The left boom of a drone ends in an upright fin, which carries a rudder and one end of the tailplane. Sizes are in mm: x aft from the nose, z up from a datum under the keel.

- The boom ends at x 1680, 98 wide and 103 high, with skins 1.2 thick. Fin and boom are bonded; cables come through from it.
- The tailplane's end piece sits on top at z 609. Its section runs from x 1803 to 1963 and is 21 thick. A tongue, 60 x 10 and 25 deep, centred at x 1852, enters the fin. Two M4 screws hold it from the inboard side at x 1833 and 1871, z 596. A 7 mm plug mates at x 1852.
- The rudder turns on a 3 mm rod at x 1920, above z 397. Its 15 mm thick servo has its output at x 1870, z 418.
- The tailplane brings 108 N up or down, and up to 18 N m sideways.
- Side area with rudder: at least 0.065 m². A rotor sweeps to x 1640.
- Salt spray; 40 a year.

The fin joins a boom, a hinge, a servo and a plug-in tailplane, so one printed PA12 piece replaces a whole assembly.

A tail cone continues the boom and fairs into the fin. A spigot with a 2 mm wall reaches 14 mm into the boom. The tailplane's 108 N acts about 165 mm behind that joint: 18 N m / 13,700 mm³ = 1.3 MPa.

The fin's chord is 270 mm at z 360 and falls to 160 mm at the top, where it matches the tailplane's end. With the rudder and a short part below the boom, the side area is about 0.079 m². The fin's leading edge starts at x 1730, clear of the rotor.

The fin's walls are 1.2 mm and the cone's 1.5 mm. Material stays solid round the tongue's socket, the servo's pocket and the rudder's lower bearing, which is 12 mm deep. The sideways moment bends the fin across its thin direction, so that needs a load test. A web with a 40 mm hole stiffens the cone and lets the cables pass.

The part in CadQuery (millimetres):

```python
"""Left fin."""

import math
import cadquery as cq

BOOM_SKIN = 1.2
WING_SKIN = 0.9
GLUE = 0.1
SEAM = 0.4
BOOM_LINER = BOOM_SKIN + GLUE
LAP, SPIGOT_WALL = 14, 2  # a bonded spigot's length and its wall where it carries a boom
SHELL, LIGHT_SHELL, END_WALL, HOLLOW = 1.5, 1.2, 2, (0.015, 0.94)  # the walls of the tail cone, of the fin, and at the fin's top and under the tongue's socket; what is hollow of a chord
BOOM_Z = 334
BOOM_R = 65
BOOM_LOW, BOOM_TOP = BOOM_Z - BOOM_R, BOOM_Z + BOOM_R
BOOM_REAR = (*((x, BOOM_R, BOOM_LOW, BOOM_TOP, BOOM_Z, 2) for x in (980, 1430)), (1550, 60, 279, BOOM_TOP, BOOM_Z, 2), (1680, 49, 296, BOOM_TOP, BOOM_Z, 2),
             (1780, 37, 312, 397, BOOM_Z, 2), (1870, 24, 329, 386, 352, 2), (1945, 4, 351, 361, 356, 2))
TRAILING_EDGE = 2 * WING_SKIN
NODE_X, FIN_X = (660, 1005), 1680
FIN = ((254, 1802, 1990, 6), (265, 1784, 2000, 18), (360, 1730, 2000, 26), (609, 1803, 1963, 21))
FIN_RAKE = 5
FIN_WEB_X = 1812
TAIL_PLUG_D = 7
RUDDER_X, RUDDER_Z, RUDDER_ARM_Z = 1920, 397, 418
TONGUE, TAIL_SCREW_X, TAIL_SCREW_Z, TAIL_SEAT = (1852, 60, 10, 25), (1833, 1871), 596, 9  # x, length, width, depth
LINK = 50
HINGE_D = 3
HINGE_GAP = 4.5
LEAD_WAY = 10
SERVO_CASE, SERVO_LUGS = (-9, 27, -39, -6, 7.5), ((9, -43), (21, 6))
SERVO_BAY = (-13, 29, -49, 12)
RUDDER_SERVO = cq.Plane(origin=(RUDDER_X - LINK, 0, RUDDER_ARM_Z), xDir=(1, 0, 0), normal=(0, 1, 0))  # in the right fin


def slab(x0, x1, y0=-2000, y1=2000, z0=-1000, z1=1000, place="XY"):
    return cq.Workplane(place).workplane(offset=z0).center((x0 + x1) / 2, (y0 + y1) / 2).rect(x1 - x0, y1 - y0).extrude(z1 - z0)


def pad(x0, x1, y0, y1, z0, z1, r, place="XY"):
    """A block with round upright corners."""
    outline = cq.Sketch().rect(x1 - x0, y1 - y0).vertices().fillet(r)
    return cq.Workplane(place).workplane(offset=z0).center((x0 + x1) / 2, (y0 + y1) / 2).placeSketch(outline).extrude(z1 - z0)


def reached(values, v):
    """Index of the last of the rising values that v has reached."""
    return sum(value <= v for value in values) - 1


def through(knots, values, u):
    """A smooth curve through the values that never overshoots them."""
    rates = [(b - a) / (q - p) for a, b, p, q in zip(values, values[1:], knots, knots[1:])]
    slopes = [rates[0], *(2 * p * q / (p + q) if p * q > 0 else 0 for p, q in zip(rates, rates[1:])), rates[-1]]
    k = min(max(reached(knots, u), 0), len(rates) - 1)
    h = knots[k + 1] - knots[k]
    t = (u - knots[k]) / h
    return (1 + 2 * t) * (1 - t) ** 2 * values[k] + t * (1 - t) ** 2 * h * slopes[k] + t * t * (3 - 2 * t) * values[k + 1] + t * t * (t - 1) * h * slopes[k + 1]


def row_at(rows, x, wall=0.0):
    """Half width, bottom, top, widest line and fullness at x, one wall under the surface."""
    knots, *columns = zip(*rows)
    at = lambda v: [through(knots, c, v) for c in columns]
    w, low, high, mid, n = at(x)
    if wall:
        ball = [(at(x + wall * math.sin(a)), wall * math.cos(a)) for a in map(math.radians, range(-87, 88, 3))]
        w, low, high = min(r[0] - c for r, c in ball), max(r[1] + c for r, c in ball), min(r[2] - c for r, c in ball)
    return w, low, high, mid, n


def arch(x, w, mid, high, n, count=12):
    """Half of a section, from side to side over its crown."""
    fine = [cq.Vector(x, w * math.copysign(abs(math.cos(t)) ** (2 / n), math.cos(t)), mid + high * round(math.sin(t), 12) ** (2 / n))
            for t in (k * math.pi / 180 for k in range(181))]
    run = [0]
    for a, b in zip(fine, fine[1:]):
        run.append(run[-1] + (b - a).Length)
    points = [fine[0]]
    for k in range(1, count):
        s = run[-1] * k / count
        i = reached(run, s)
        points.append(fine[i] + (fine[i + 1] - fine[i]) * ((s - run[i]) / (run[i + 1] - run[i])))
    points.append(fine[-1])
    ways = [cq.Vector(0, 0, math.copysign(run[-1] / count, way * high)) for way in (1, -1)]
    return cq.Edge.makeSpline(points, tangents=ways, parameters=list(range(count + 1)), scale=False)


def steps(x0, x1, count):
    """Stations from x0 to x1."""
    return [x0 + (x1 - x0) * k / (count - 1) for k in range(count)]


def hull(rows, stations, wall=0.0):
    """A smooth body, or the room in it."""
    sections = []
    for x in stations:
        w, low, high, mid, n = row_at(rows, x, wall)
        sections.append(cq.Wire.assembleEdges([arch(x, w, mid, high - mid, n), arch(x, w, mid, low - mid, n)]))
    return cq.Workplane(obj=cq.Solid.makeLoft(sections))


def half_thickness(thick, u):
    """Half the thickness of a NACA four-digit section at the share u * u of its chord."""
    s = u * u
    return 5 * thick * (0.2969 * u - 0.126 * s - 0.3516 * s ** 2 + 0.2843 * s ** 3 - 0.1036 * s ** 4) + min(TRAILING_EDGE, thick / 5) / 2 * s


def foil_line(z, le, te, thick, face, inset=0.0, span=(0, 1)):
    """One side of a section of the fin, an inset under its surface."""
    def point(u):
        return cq.Vector(le + u * u * (te - le), -face * half_thickness(thick, u), z)
    u0, u1 = map(math.sqrt, span)
    points = []
    for u in (u0 + (u1 - u0) * k / 14 for k in range(15)):
        along = (point(u + 1e-6) - point(u - 1e-6)).normalized()
        points.append(point(u) + cq.Vector(-along.y, along.x, 0) * (face * inset))
    return cq.Edge.makeSpline(points, parameters=list(range(15)))


def fin_foil(z, le, te, thick, inset=0.0, span=(0, 1)):
    """Two lines that run side by side, joined at their ends."""
    first, second = (foil_line(z, le, te, thick, face, inset, span) for face in (1, -1))
    pairs = [(first.endPoint(), second.endPoint()), (first.startPoint(), second.startPoint())]
    ends = [cq.Edge.makeLine(a, b) for a, b in pairs if (a - b).Length > 1e-4]
    return cq.Wire.assembleEdges([first, ends[0], second, *ends[1:]])


def rake(wire, z):
    return wire.rotate(cq.Vector(1900, 0, z), cq.Vector(1900, 1, z), -FIN_RAKE)


def fin_row(z):
    share = (z - FIN[2][0]) / (FIN[3][0] - FIN[2][0])
    return (z, *(a + (b - a) * share for a, b in zip(FIN[2][1:], FIN[3][1:])))


def cove(grow, z0, z1):
    """A cone around the rudder's hinge line that follows the fin's thickness."""
    radii = []
    for z in (z0, z1):
        _, le, te, thick = fin_row(z)
        radii.append(half_thickness(thick, math.sqrt((RUDDER_X - le) / (te - le))) + grow)
    return cq.Workplane(obj=cq.Solid.makeCone(*radii, z1 - z0, cq.Vector(RUDDER_X, 0, z0), cq.Vector(0, 0, 1)))


def servo_pocket(body, servo):
    """Room for a servo, its arm and its cover, with pilot holes for its two screws and a way for its plug."""
    x0, x1, y0, y1, h = SERVO_CASE
    bay_x0, bay_x1, bay_y0, bay_y1 = SERVO_BAY
    return (
        body
        .cut(pad(bay_x0 - SEAM, bay_x1 + SEAM, bay_y0 - SEAM, bay_y1 + SEAM, -20, 1, 3 + SEAM, servo))
        .cut(slab(x0 - 0.3, x1 + 0.3, y0 - 0.3, y1 + 0.3, 0, h + 0.2, servo))
        .cut(slab(-6, 6, y1, 6, 0, 5.5, servo))
        .cut(cq.Workplane(servo).pushPoints(SERVO_LUGS).circle(1.7 / 2).extrude(h + 0.1))
        .cut(cq.Workplane("XY", origin=servo.toWorldCoords((21, y0, 0)).toTuple()).circle(LEAD_WAY / 2).extrude(60 + y0))
    )


def tongue(play):
    x, length, width, depth = TONGUE
    return pad(x - length / 2 - play, x + length / 2 + play, -width / 2 - play, width / 2 + play, FIN[-1][0] - depth - play, FIN[-1][0], 3 + play)


def make_right_fin():
    top, web_x = FIN[-1][0], FIN_WEB_X
    socket_x, length, _, depth = TONGUE
    inside = {"inset": LIGHT_SHELL, "span": HOLLOW}
    floor = [(2 * a + b) / 3 for a, b in zip(*FIN[:2])]
    room = cq.Solid.makeLoft([*(rake(fin_foil(*r, **inside), r[0]) for r in (floor, FIN[1])),
                              *(fin_foil(*r, **inside) for r in (FIN[2], fin_row(top - END_WALL)))], True)
    # it leaves the rudder's post and bearing, the servo's frame, the spar web and the tailplane's socket
    room = (
        cq.Workplane(obj=room)
        .cut(slab(RUDDER_X - HINGE_GAP - SHELL, 2100, z0=RUDDER_Z - SHELL))
        .cut(cove(0.8 + SHELL, RUDDER_Z - 14, top))
        .cut(slab(-15, 31, -53, 14, place=RUDDER_SERVO))
        .cut(slab(web_x + 0.4, web_x + 1.6, z0=380, z1=top - depth - END_WALL))
        .cut(slab(web_x + 0.4, socket_x + length / 2 + 3, z0=top - depth - END_WALL))
    )
    blade = cq.Solid.makeLoft([*(rake(fin_foil(*r), r[0]) for r in FIN[:2]), *(fin_foil(*r) for r in FIN[2:])], True)
    spigot = hull(BOOM_REAR, steps(NODE_X[1] - 25, FIN_X + 20, 19), BOOM_LINER).intersect(slab(FIN_X - LAP, FIN_X + 1))
    fin = (
        cq.Workplane(obj=blade)
        .union(hull(BOOM_REAR, steps(FIN_X, BOOM_REAR[-1][0], 10)))
        .union(spigot)
        .cut(room)
        .cut(hull(BOOM_REAR, steps(FIN_X + 4, RUDDER_X - 10, 10), SHELL))
        .cut(hull(BOOM_REAR, steps(FIN_X - LAP - 1, FIN_X + 5, 3), BOOM_LINER + SPIGOT_WALL))
    )
    # a web across the tail cone, open for the cables
    cable_way = cq.Workplane("YZ", origin=(web_x, 0, 352)).circle(40 / 2).extrude(2)
    fin = fin.union(hull(BOOM_REAR, (web_x, web_x + 2), 1).cut(cable_way))
    # the rudder's cove and bearing
    fin = (
        fin
        .cut(slab(RUDDER_X - HINGE_GAP, 2100, z0=RUDDER_Z))
        .cut(cove(0.8, RUDDER_Z, top + 1))
        .cut(cq.Workplane("XY", origin=(RUDDER_X, 0, RUDDER_Z - 12)).circle((HINGE_D + 0.1) / 2).extrude(12))
    )
    fin = servo_pocket(fin, RUDDER_SERVO)
    # socket for the tailplane
    screws = [(x, 0) for x in TAIL_SCREW_X]
    return (
        fin
        .cut(tongue(0.2))
        .cut(cq.Workplane("XZ", origin=(0, -TAIL_SEAT, TAIL_SCREW_Z)).pushPoints(screws).circle(8.2 / 2).extrude(5))
        .cut(cq.Workplane("XY", origin=(socket_x, 0, top - 40)).circle(TAIL_PLUG_D / 2).extrude(40))
        .cut(cq.Workplane("XZ", origin=(0, 0, TAIL_SCREW_Z)).pushPoints(screws).circle(4.5 / 2).extrude(TAIL_SEAT + 1))
    )


part = make_right_fin()

result = part.mirror("XZ")
```
